- Keeps dust off an optical encoder inside a motor's rear cover.
- Datum: the rear face of the encoder's body, a disc 80 across and 5 thick. Its rim has a 1.5 mm O-ring in a groove 78 across the floor, centred 2.5 below the datum.
- A circuit board, 74 across, lies with its top at 13.6, on four posts with M3 threads at radius 31, 90° apart. It has no screws of its own, so this part must hold it down.
- The tallest parts on the board need 8 above it.
- A 4 mm cable leaves sideways at height 16, in a grommet for a 6 mm hole in a 2 mm wall.
- The motor's cover closes the space at 29.
- Up to 100 °C; 2,000 a year.

One moulding does three jobs: lid, seal and board clamp. PBT with 30 % glass keeps its shape at 100 °C.

It is a 2 mm shell, 24 mm above the datum, with a 5 mm skirt that slips over the disc. The skirt leaves about 1.2 mm over the groove floor for the 1.5 mm cord, a squeeze of some 20 %. Its mouth opens by 0.5 mm at 20°, so the O-ring slides in uncut.

Four hollow posts, 10 mm across, come down to 13.6 mm and press on the board. The M3 screws sit at the bottom of 7 mm wells, so they are short and clamp cover, board and posts in one stack, and the shell isn't bent.

Walls have 1° of draft and the mould opens straight. The cable hole faces sideways, so it is drilled in a jig afterwards, which saves a slide in the tool.

The model, in CadQuery:

```python
"""Coder cover. Shuts the coder against dust: an O-ring at its rim, and a grommet that grips the cable."""

import math
import cadquery as cq

CLEARANCE_HOLE = {3: 3.4, 4: 4.5, 5: 5.5, 6: 6.6, 8: 9}
DIAGONALS = [45, 135, 225, 315]
COVER_GROMMET = (6, 2, 4, 9)
SEAL_LEAD_ANGLE = 20
STANDOFF = (3, 5.5, 12, 5, 6)
CODER_D = 80
BOARD_T = 1.6
BOARD_SCREW_R = 31
COVER_WALL, COVER_SKIRT, COVER_TOP, COVER_PLAY, COVER_DRAFT = 2, 5, 24, 0.3, 1
WELL_D, COVER_LEAD_IN = 7, 0.5


def polar(radius, angle):
    return radius * math.cos(math.radians(angle)), radius * math.sin(math.radians(angle))


def slope(length, angle):
    return length * math.tan(math.radians(angle))


def cone(bottom_radius, top_radius, height, z):
    """An upright cone that stands at this height."""
    return cq.Workplane(obj=cq.Solid.makeCone(bottom_radius, top_radius, height, pnt=cq.Vector(0, 0, z)))


def at_board_screws(body):
    """A copy of the body at each screw of the board."""
    solid = body.val()
    return cq.Workplane("XY").pushPoints(BOARD_SCREWS).eachpoint(lambda loc: solid.moved(loc), True)


BOARD_SCREWS = [polar(BOARD_SCREW_R, a) for a in DIAGONALS]
WELL_FLOOR = STANDOFF[2] + BOARD_T
Z_SOCKET = WELL_FLOOR + 2.5
COVER_MOUTH = (CODER_D + COVER_PLAY) / 2 + slope(COVER_SKIRT, COVER_DRAFT)
COVER_HOLE = (COVER_MOUTH + COVER_WALL - slope(COVER_SKIRT + Z_SOCKET, COVER_DRAFT), 0, Z_SOCKET)


def seal_lead(size):
    """Length of the slope that takes an O-ring down by this much."""
    return size / slope(1, SEAL_LEAD_ANGLE)


def cover_room():
    """The inside of the cover, less the four posts that clamp the board."""
    height = COVER_TOP - COVER_WALL + COVER_SKIRT
    lead_in = cone(COVER_MOUTH + COVER_LEAD_IN, COVER_MOUTH - COVER_LEAD_IN, seal_lead(2 * COVER_LEAD_IN), -COVER_SKIRT)
    post = cone(WELL_D / 2 + 1.5, WELL_D / 2 + 1.8, COVER_TOP - WELL_FLOOR, WELL_FLOOR)
    return (
        cone(COVER_MOUTH, COVER_MOUTH - slope(height, COVER_DRAFT), height, -COVER_SKIRT)
        .faces(">Z").edges().fillet(1)
        .union(lead_in)
        .cut(at_board_screws(post))
    )


def cover_shell():
    """The outside of the cover, with the wells for its screws."""
    height, rim = COVER_TOP + COVER_SKIRT, COVER_MOUTH + COVER_WALL
    well = cone(WELL_D / 2, WELL_D / 2 + 0.3, COVER_TOP - WELL_FLOOR, WELL_FLOOR + COVER_WALL)
    return (
        cone(rim, rim - slope(height, COVER_DRAFT), height, -COVER_SKIRT)
        .faces(">Z").edges().fillet(1 + COVER_WALL)
        .cut(at_board_screws(well))
    )


def cover_moulding():
    screw_holes = (
        cq.Workplane("XY", origin=(0, 0, WELL_FLOOR + COVER_WALL))
        .pushPoints(BOARD_SCREWS)
        .circle(CLEARANCE_HOLE[3] / 2)
        .extrude(-COVER_WALL)
    )
    return cover_shell().cut(cover_room()).cut(screw_holes)


cable_hole = (
    cq.Workplane("YZ", origin=COVER_HOLE)
    .workplane(offset=1)
    .circle(COVER_GROMMET[0] / 2)
    .extrude(-(COVER_WALL + 2))
)

result = cover_moulding().cut(cable_hole)
```
